This housing carries a servo motor's stator and bolts the motor to a robot. Stations count rearward from the mounting face. The robot offers a 175 mm square seat with four M12 screws on a 200 mm circle. Ahead sits a bell, 165 mm across, with a 141 mm register 7 mm deep, eight M5 threads at radius 75 from 22.5° and an oil-tight joint. The stator, 130 mm across, lies from 2 to 79 mm, reaches 130 °C and reacts 27 N m; a 4 x 24 mm pin keys it at radius 65. Behind, an end shield with a 135 mm register takes four M6 screws at (42, 75) and its quarter turns, against a joint face at 80 mm; it bottoms on the housing's spigot at 86 mm, which leaves 0.8 mm for a gasket. A 4 mm dowel sets the bell at radius 75 and 180°, and another the shield at (-42, 75). The brake's two leads must pass from front to rear near radius 73, through a 9 x 4 mm socket that snaps in at 10° and latches behind 7 mm of flange. The pinion pushes sideways with 2,250 N, 126.5 mm ahead of the face. 3,000 a year are needed.

The side force tips the flange with 285 N m, which two bolts 141 mm from the other pair take with 1 kN each. A 12 mm flange in A356 serves. A gravity die suits 3,000 a year and forms the long passages between the stator's tube and the lobed skin. They leave skin and webs of 3.5 mm at the rear, which the draft thickens to 6 mm at the flange, let the M5 screws in from behind and carry the brake's leads.

The seat is turned to 129.8 mm and shrunk on hot. If the stator didn't yield at all, the tube would see 0.2 / 130 × 70 GPa = 108 MPa. As cast, A356 yields near 90 MPa, so the casting needs the T6 temper, which yields at about 180 MPa. The shrink also swells the thin rear spigot, so that is turned to 134.82 mm for a 135 mm register; the front one is 140.9 mm. A 124 mm shoulder stops the stack.

An O-ring groove in the mounting face seals the bell. Two M10 holes on the bolt circle jack the motor off its seat.

CAD program (CadQuery, mm):

```python
"""Stator housing."""

import math
import cadquery as cq

DRAFT = 1  # outside faces and cored passages, degrees
STOCK = 1.5  # left on faces that are machined
CAST_R = 1.5
LEAD_IN = 0.5  # chamfer of bores, spigots and seats
FLANK = 60  # slope of a lobe's flank against its flat
LOBE_R, VALLEY_R = 7, 5
QUARTERS, DIAGONALS = (0, 90, 180, 270), (45, 135, 225, 315)
CLEAR = {4: 4.5, 5: 5.5, 6: 6.6}  # clearance holes
PITCH = {4: 0.7, 5: 0.8, 6: 1, 8: 1.25, 10: 1.5}
DOWEL_DEPTH = 5
DOWEL_TIGHT = 3.98
DOWEL_FREE = 4.2
BELL_SCREWS = 8
BELL_SCREW_R = 75
BELL_SCREW_A = 22.5
BELL_DOWEL_A = 180
FLANGE, FLANGE_T, FLANGE_R = 175, 12, 19
BOLT_CIRCLE, BOLT_HOLE = 200, 13.5  # ISO 273 for M12
JACK_A, JACK_D = 36, 10
HOUSING_FLAT, HOUSING_HALF, HOUSING_END_Z = 83.5, 45.5, 80  # a lobe's flat: distance from the shaft, half width
SKIN, WEB, TUBE_D, POCKET_FLOOR_Z, POCKET_FLOOR_R = 3.5, 3.5, 137.4, 7, 0.75
FRONT_SPIGOT_D, REAR_SPIGOT_D, SPIGOT_L, SPIGOT_PLAY = 141, 135, 6, 0.1
REAR_SPIGOT_PLAY = 0.18  # as turned: the shrunk-in stator swells this spigot, and leaves it a close slip fit
STATOR_STOP_D = 124
LOCK_A = 200
LOCK_D = 4
LOCK_L = 24
FACE_RING_D = 160
FACE_GROOVE_W = 2.6
FACE_GROOVE_DEPTH = 1.55
TIE_AT = (42, 75)
TIE_BOSS_D = 12
LEAD_A = 10
LEAD_R = 72.8
SOCKET_SLOT = (9.2, 4.2)
STATOR_D = 130
STATOR_TIGHT = 0.2
STACK_Z = 2
TIE_TAP = (6, 16, 20)


def tan(degrees):
    return math.tan(math.radians(degrees))


def polar(r, degrees):
    return r * math.cos(math.radians(degrees)), r * math.sin(math.radians(degrees))


def turned(point, degrees):
    """A point of the cross-section, turned about the shaft."""
    c, s = polar(1, degrees)
    return point[0] * c - point[1] * s, point[0] * s + point[1] * c


def rounded(corners):
    """A flat outline through corners (x, y, radius)."""
    face = cq.Face.makeFromWires(cq.Wire.makePolygon([cq.Vector(x, y, 0) for x, y, _ in corners], close=True))
    for x, y, radius in corners:
        corner = min(face.Vertices(), key=lambda v: math.hypot(v.X - x, v.Y - y))
        face = face.fillet2D(radius, [corner])
    return face.outerWire()


def spin(corners):
    """Revolves a half section, given as (radius, z), about the shaft."""
    return cq.Workplane("XZ").polyline(corners).close().revolve(360, (0, 0, 0), (0, 1, 0))


def draw_out(outline, z0, z1):
    """Extrudes an outline from station z0 to z1, narrowing by the draft."""
    return (
        cq.Workplane("XY", origin=(0, 0, z0))
        .add(outline.translate(cq.Vector(0, 0, z0)))
        .toPending()
        .extrude(z1 - z0, taper=DRAFT)
    )


def bore(points, d, z0, z1):
    return cq.Workplane("XY", origin=(0, 0, z0)).pushPoints(points).circle(d / 2).extrude(z1 - z0)


def drilled(d, depth):
    """A blind hole down from z = 0, with the drill's point."""
    return spin([(0, 0), (d / 2, 0), (d / 2, -depth), (0, -depth - d / 2 * tan(20))])


def lobed(flat, half, inset=0, blocks=None, radius=3):
    """The body's outline: four flats, and a valley on each diagonal. blocks: {corner: (across, out)} takes a block off those of the eight corners, counted from the lower one of the lobe on +x."""
    flat, half = flat - inset, half - inset * tan(FLANK / 2)
    valley = half + (flat - half) / (1 + tan(FLANK))
    corners = []
    for k in range(8):
        if k in (blocks or {}):
            u, v = blocks[k]
            run = [(flat, u, radius), (v, u, radius), (v, half + (flat - v) / tan(FLANK), radius)]
        else:
            run = [(flat, half, max(LOBE_R - inset, radius))]
        run = run + [(valley, valley, VALLEY_R)] if k % 2 else [(x, -y, r) for x, y, r in run[::-1]]
        corners += [(*turned((x, y), k // 2 * 90), r) for x, y, r in run]
    return rounded(corners)


BOLTS = [polar(BOLT_CIRCLE / 2, a) for a in DIAGONALS]
JACKS = [polar(BOLT_CIRCLE / 2, JACK_A + a) for a in (0, 180)]
BELL_BOLTS = [polar(BELL_SCREW_R, BELL_SCREW_A + i * 360 / BELL_SCREWS) for i in range(BELL_SCREWS)]
BELL_DOWEL = [polar(BELL_SCREW_R, BELL_DOWEL_A)]
TIES = [turned(TIE_AT, a) for a in QUARTERS]
SHIELD_DOWEL = [(-TIE_AT[0], TIE_AT[1])]
SOCKET_AT = polar(LEAD_R, LEAD_A)
LOCK = polar(STATOR_D / 2, LOCK_A)


def housing_section(z):
    """Flat and half width of the stator housing's lobes at a station."""
    inset = (z - FLANGE_T) * tan(DRAFT)
    return HOUSING_FLAT - inset, HOUSING_HALF - inset * tan(FLANK / 2)


def hollows(section):
    """Cored passages between the tube and the lobed skin, round the bosses of four screws and a dowel."""
    boss = [v - TIE_BOSS_D / 2 for v in TIE_AT]
    passages = cq.Sketch().face(lobed(*section, SKIN, {k: boss for k in (0, 2, 3, 4, 6)}))
    passages = passages.circle(TUBE_D / 2, mode="s")
    for a in (0, 45, 90, 135):
        passages = passages.rect(2 * FLANGE, WEB, angle=a, mode="s")
    return [face.outerWire().offset2D(-3)[0].offset2D(3)[0] for face in passages]


def housing_casting():
    end = HOUSING_END_Z + STOCK
    flange = rounded([(*turned((FLANGE / 2, FLANGE / 2), a), FLANGE_R) for a in QUARTERS])
    casting = draw_out(flange, -STOCK, FLANGE_T).faces(">Z").edges().fillet(1)
    casting = casting.union(draw_out(lobed(HOUSING_FLAT, HOUSING_HALF), FLANGE_T, end))
    flange_top = casting.faces("|Z").faces(">Z[1]").val()
    casting = casting.newObject(flange_top.innerWires()[0].Edges()).fillet(CAST_R)
    casting = casting.union(bore([(0, 0)], FRONT_SPIGOT_D + 2 * STOCK, 0, -SPIGOT_L - STOCK))
    casting = casting.union(bore([(0, 0)], REAR_SPIGOT_D, HOUSING_END_Z, end + SPIGOT_L))
    for outline in hollows(housing_section(end)):
        pocket = draw_out(outline, end, POCKET_FLOOR_Z).faces("<Z").edges().fillet(POCKET_FLOOR_R)
        casting = casting.cut(pocket)
    return casting


end, tail = HOUSING_END_Z, HOUSING_END_Z + SPIGOT_L
front, rear = (FRONT_SPIGOT_D - SPIGOT_PLAY) / 2, (REAR_SPIGOT_D - REAR_SPIGOT_PLAY) / 2
seat, stop = (STATOR_D - STATOR_TIGHT) / 2, STATOR_STOP_D / 2

# mounting face, both spigots, rear face and the stator's seat
turning = spin([
    (FLANGE, 0), (front, 0), (front, LEAD_IN - SPIGOT_L), (front - LEAD_IN, -SPIGOT_L),
    (stop, -SPIGOT_L), (stop, STACK_Z), (seat, STACK_Z), (seat, tail - LEAD_IN), (seat + LEAD_IN, tail),
    (rear - LEAD_IN, tail), (rear, tail - LEAD_IN), (rear, end), (FLANGE, end),
    (FLANGE, tail + STOCK), (0, tail + STOCK), (0, -SPIGOT_L - STOCK), (FLANGE, -SPIGOT_L - STOCK),
])
groove = (
    cq.Workplane("XY")
    .circle((FACE_RING_D + FACE_GROOVE_W) / 2)
    .circle((FACE_RING_D - FACE_GROOVE_W) / 2)
    .extrude(FACE_GROOVE_DEPTH)
)
# for the brake's socket
socket = (
    cq.Workplane("XY")
    .pushPoints([SOCKET_AT])
    .slot2D(*SOCKET_SLOT, angle=LEAD_A + 90)
    .extrude(POCKET_FLOOR_Z + CAST_R)
)
lock = drilled(LOCK_D, LOCK_L + 1).rotate((0, 0, 0), (1, 0, 0), 180).translate((*LOCK, -SPIGOT_L))

housing = (
    housing_casting()
    .cut(turning)
    .cut(groove)
    .cut(bore(BOLTS, BOLT_HOLE, 0, FLANGE_T))
    .cut(bore(JACKS, JACK_D, 0, FLANGE_T))
    .cut(bore(BELL_BOLTS, CLEAR[5], 0, POCKET_FLOOR_Z))
    .cut(socket)
    .cut(lock)
    .cut(bore(BELL_DOWEL, DOWEL_FREE, 0, DOWEL_DEPTH + 1))
    .cut(bore(SHIELD_DOWEL, DOWEL_TIGHT, end, end - DOWEL_DEPTH - 1))
)

# blind tapped holes: the thread at its major diameter, then the tap drill and its point
d, thread, depth = TIE_TAP
tie_hole = drilled(d - PITCH[d], depth).union(bore([(0, 0)], d, 0, -thread))
for x, y in TIES:
    housing = housing.cut(tie_hole.translate((x, y, end)))

result = housing
```
